- Holds a small servo motor inside a robot's elbow housing and lets its belt be tensioned from outside.
- Datum: motor axis, at the motor's mounting face. "Back" is toward the motor's body.
- Motor: 40 mm square, 30 mm pilot, four M3x8 screws through its 5 mm flange, on a 46 mm circle at 45°, put in from the motor's side. Body 0.8 kg.
- Housing wall: inner face 42 mm to one side, parallel to the axis. Through slots in it come two M5 screws, 37 and 59 mm back and 23.5 mm up, and two 6 mm guide pins, 48 mm back and 15.5 and 31.5 mm up. Slots allow 4 mm of travel, up and down.
- A cone-point M8 screw enters through that wall 60 mm back and 41 mm up, and wedges the part down.
- Belt: pulls 150 N, 17 mm in front of the datum face, toward a pulley axis 26 mm across and 45.5 mm up. A 27 mm tube of leads ends on that axis, 6.5 mm in front of the face.
- Make 400 a year.

Motor face and housing wall stand square to each other, so one bend joins them. I cut the bracket from 4 mm S235, bend it once at 4 mm inside radius, and zinc-plate it.

The motor plate is 42 mm wide with a 30.3 mm hole for the pilot. All threads are in the bracket, because no hand reaches behind it: the M3 screws reach 3 mm in and get six turns, and M5 gets five in the full 4 mm. The two guide-pin holes are reamed to 6 mm, so the pins keep the motor square while the screws are loose. The foot's top edge is 38.5 mm up, 2.5 mm under the cone screw's axis, where the cone bears and drives the bracket down.

The neck between plate and foot is 21 mm deep and stops 29.5 mm up, to stay below the tube of leads. With 150 N of belt pull its stress stays under 100 MPa. Below the neck the sheet is cut away beside the motor plate.

The part in build123d (millimetres):

```python
"""Roll motor bracket.

The brief's datum, the motor axis at the mounting face, lies at (-106, -26, 64.5). Back is +X, the housing wall is toward +Y, and up is +Z.
"""

import math
from collections import namedtuple
from build123d import *

LEAD_IN = 0.5
PITCH = {3: 0.5, 4: 0.7, 5: 0.8, 6: 1, 8: 1.25, 10: 1.5, 12: 1.5, 16: 2, 20: 1.5}  # M12 and M20 are fine threads
UP = (Align.CENTER, Align.CENTER, Align.MIN)
DOWN = (Align.CENTER, Align.CENTER, Align.MAX)


def polar(r, angle, centre=(0, 0)):
    return centre[0] + r * math.cos(math.radians(angle)), centre[1] + r * math.sin(math.radians(angle))


def ring(pcd, count, start=0, centre=(0, 0)):
    return [polar(pcd / 2, start + 360 * k / count, centre) for k in range(count)]


def facing(way, level, spots=((0, 0),)):
    """Places on a face that looks along way, at that level; spots are the other two coordinates. Their z points out of the work."""
    k = "XYZ".index(way[1])
    normal = tuple(int(way[0] + "1") * (i == k) for i in range(3))
    return [Plane((*s[:k], level, *s[k:]), (0, 1, 0) if k == 0 else (1, 0, 0), normal).location for s in spots]


def on(frame, spots, height=0):
    return [frame * Pos(*s, height) for s in spots]


Cut = namedtuple("Cut", "kind places size depth cored", defaults=[0])
Motor = namedtuple("Motor", "watts square corner flange pcd screw pilot pilot_h shaft shaft_l length encoder_d encoder_l grams rpm", defaults=[5000])
WRIST_MOTOR = Motor(150, 40, 54, 5, 46, 3, 30, 2.5, 8, 24, 102, 36, 16, 800, 6000)
RIM_Y = 28
Pin = namedtuple("Pin", "d length")
GUIDE_PIN = Pin(6, 20)


def motor_spots(motor):
    return ring(motor.pcd, 4, 45)


ROLL_MOTOR_X, ROLL_MOTOR_SPOT = -106, (-26, 64.5)
BRACKET_Y, BRACKET_T, BRACKET_R, BRACKET_HALF, BRACKET_END = 16, 4, 4, 21, -40
BRACKET_STEP, BRACKET_NECK, BRACKET_TOP, BRACKET_FOOT = 73, 94, 103, -84
SLIDE_SPOT = (-58, 88)
SLIDE_SCREWS = [(-11, 0), (11, 0)]
SLIDE_PINS = [(0, -8), (0, 8)]
SLIDE_SEAT, BRACKET_SEAT = [facing("+Y", y, [SLIDE_SPOT])[0] for y in (RIM_Y, BRACKET_Y)]
ROLL_BRACKET_CUTS = [
    Cut("tap", on(facing("+X", ROLL_MOTOR_X, [ROLL_MOTOR_SPOT])[0], motor_spots(WRIST_MOTOR)), 3, BRACKET_T + 2),
    Cut("tap", on(BRACKET_SEAT, SLIDE_SCREWS), 5, BRACKET_T + 2),
    Cut("ream", on(BRACKET_SEAT, SLIDE_PINS), GUIDE_PIN.d, BRACKET_T + 1),
]


def rounded(corners):
    """A polygon whose corners (u, v) may have a radius as a third number."""
    with BuildSketch() as sketch:
        Polygon(*[c[:2] for c in corners], align=None)
        for corner in corners:
            if len(corner) > 2:
                fillet(sketch.vertices().sort_by_distance(corner[:2])[0], corner[2])
    return sketch.sketch


def spun(corners, place=Location()):
    """A body of revolution from corners (r, z), about the z of its place."""
    with BuildPart() as part:
        revolve(Plane.XZ * rounded(corners), Axis.Z)
    return place * part.part


def tap_drill(d):
    return round(d - PITCH[d] + 0.01, 1)


def cutter(cut):
    with BuildPart() as part:
        if cut.kind == "flat":
            with BuildSketch():
                RectangleRounded(*cut.size)
            extrude(amount=cut.depth)
        elif cut.kind == "slot":
            with BuildSketch():
                SlotOverall(*cut.size, rotation=90)
            extrude(amount=cut.depth)
        elif cut.kind in ("seat", "spot"):
            Cylinder(cut.size / 2, cut.depth, align=UP)
        elif cut.kind == "bore":
            add(spun([(0, 0), (cut.size / 2, 0), (cut.size / 2, cut.depth - LEAD_IN), (cut.size / 2 + LEAD_IN + 0.5, cut.depth + 0.5),
                (0, cut.depth + 0.5)]))
        else:
            Cylinder(cut.size / 2, cut.depth, align=DOWN)
            if cut.kind == "tap":
                Cylinder(tap_drill(cut.size) / 2, cut.depth + 2 * PITCH[cut.size], align=DOWN)
            if cut.kind == "ream":
                Cylinder(cut.size / 2 - 0.1, cut.depth + 1, align=DOWN)
    return part.part


def machine(cuts):
    """Takes the machined features out of the part that is being built."""
    for cut in cuts:
        tool = cutter(cut)
        add([place * tool for place in cut.places], mode=Mode.SUBTRACT)


def block(x0, x1, y0, y1, z0, z1, mode=Mode.ADD):
    with Locations((x0, y0, z0)):
        Box(x1 - x0, y1 - y0, z1 - z0, align=Align.MIN, mode=mode)


y, z = ROLL_MOTOR_SPOT
front, inner = ROLL_MOTOR_X - BRACKET_T, BRACKET_Y - BRACKET_T
section = rounded([(front, y - BRACKET_HALF), (ROLL_MOTOR_X, y - BRACKET_HALF), (ROLL_MOTOR_X, inner, BRACKET_R), (BRACKET_END, inner),
    (BRACKET_END, BRACKET_Y), (front, BRACKET_Y, BRACKET_R + BRACKET_T)])
with BuildPart() as part:
    extrude(Plane.XY.offset(BRACKET_TOP) * section, BRACKET_TOP - z + BRACKET_HALF, dir=(0, 0, -1))
    block(front, BRACKET_FOOT, y - BRACKET_HALF, BRACKET_Y, BRACKET_NECK, BRACKET_TOP, Mode.SUBTRACT)
    block(front, BRACKET_END, y + BRACKET_HALF, BRACKET_Y, z - BRACKET_HALF, BRACKET_STEP, Mode.SUBTRACT)
    with Locations(*facing("+X", ROLL_MOTOR_X, [ROLL_MOTOR_SPOT])):
        Hole((WRIST_MOTOR.pilot + 0.3) / 2, BRACKET_T)
    machine(ROLL_BRACKET_CUTS)

result = part.part
```
